- A robot's turning column has cables rising freely from its middle. This piece reaches in from the side wall and holds them at the top of their twist.
- Datum: the lower of two M6 threads in an upright lug on the wall, with the second 40 mm above it. The lug's face looks to the rear and ends 12 mm inward of the threads.
- Rising bundles, 94 mm above the datum: 13 mm thick at 126 mm inward, 21 mm at 148 mm and 14 mm at 170 mm.
- Returning bundles, 44 mm above the datum: 17 mm thick at 46 mm inward and 13 mm at 68 mm.
- All run vertically past the rear of the piece.
- A moving rod sweeps past from 192 mm inward. The side wall is 17 mm outward.
- 300 a year; pull on a bundle up to 100 N during fitting.

All five bundles run upright past the same side of the lug, so a flat plate does the job without a bend. It is laser-cut from 4 mm S355 and painted.

The outline follows the cables. It is 64 mm high at its outer edge, rises inward on a slant and ends 188 mm from the screws, 4 mm short of the rod's sweep. The two rows of ties stand at their own heights.

Each bundle lies between two upright slots of 5 × 12 mm, 22 mm apart. Neighbours share a slot, so seven slots serve five bundles.

Thickness is settled by a pull across the plate. At the innermost rising bundle, 100 N acts 158 mm from the lug's edge. At that edge the plate is about 75 mm high, so 15.8 N m gives 79 MPa.

The part in OpenSCAD (millimetres):

```openscad
// Cable mast. x runs inward and y up; the datum, the lower M6 thread, lies at (-196, 496).
// The bundles pass the face at z = 0, and the face at z = 4 lies on the lug.

$fn = 96;

SIDES = [-1, 1];

MAST_THICKNESS = 4;
MAST_TOP = 590;
MAST_SIDE = 540;
MAST_BOLTS = [[-196, 496], [-196, 536]];
MAST_BOLT_HOLE = 6.6;

MAST_TIES = [
    [-26, MAST_TOP],    // encoders
    [-48, MAST_TOP],    // power
    [-70, MAST_TOP],    // signal
    [-128, MAST_SIDE],  // signal down
    [-150, MAST_SIDE]   // power down
];
MAST_SLOTS = [
    for (tie = MAST_TIES, s = SIDES)
        let (x = tie[0] + 11 * s, y = tie[1])
            oblong(x - 2.5, x + 2.5, y - 6, y + 6, 1)
];

// Corners (x, y, radius), counterclockwise
CABLE_MAST = [
    [-208, 484, 4],
    [-170, 484, 20],
    [-8, 576, 6],
    [-8, 604, 6],
    [-92, 604, 20],
    [-208, 548, 4]
];

function oblong(x0, x1, y0, y1, radius) =
    [[x0, y0, radius], [x1, y0, radius], [x1, y1, radius], [x0, y1, radius]];

function unit(v) = v / norm(v);
function xy(p) = [p[0], p[1]];

// The arc that rounds the convex corner "here" between its two neighbours
function bend(before, here, after, radius) =
    let (
        back = unit(before - here),
        ahead = unit(after - here),
        half = acos(back * ahead) / 2,
        centre = here + unit(back + ahead) * radius / sin(half),
        start = atan2(-back[1], -back[0]) - 90,
        sweep = 180 - 2 * half,
        steps = ceil(sweep / 360 * $fn)
    )
    [for (i = [0:steps])
        let (a = start + sweep * i / steps)
            centre + radius * [cos(a), sin(a)]];

// Each corner (x, y, radius) of a closed convex outline as the points of its arc
function rounded(points) =
    let (n = len(points))
    [for (k = [0:n - 1])
        each bend(xy(points[(k + n - 1) % n]), xy(points[k]),
                  xy(points[(k + 1) % n]), points[k][2])];

module flat_plate(outline, thickness, holes, d, windows) {
    linear_extrude(thickness)
        difference() {
            polygon(rounded(outline));
            for (hole = holes)
                translate(hole) circle(d = d);
            for (window = windows)
                polygon(rounded(window));
        }
}

flat_plate(CABLE_MAST, MAST_THICKNESS, MAST_BOLTS, MAST_BOLT_HOLE, MAST_SLOTS);
```
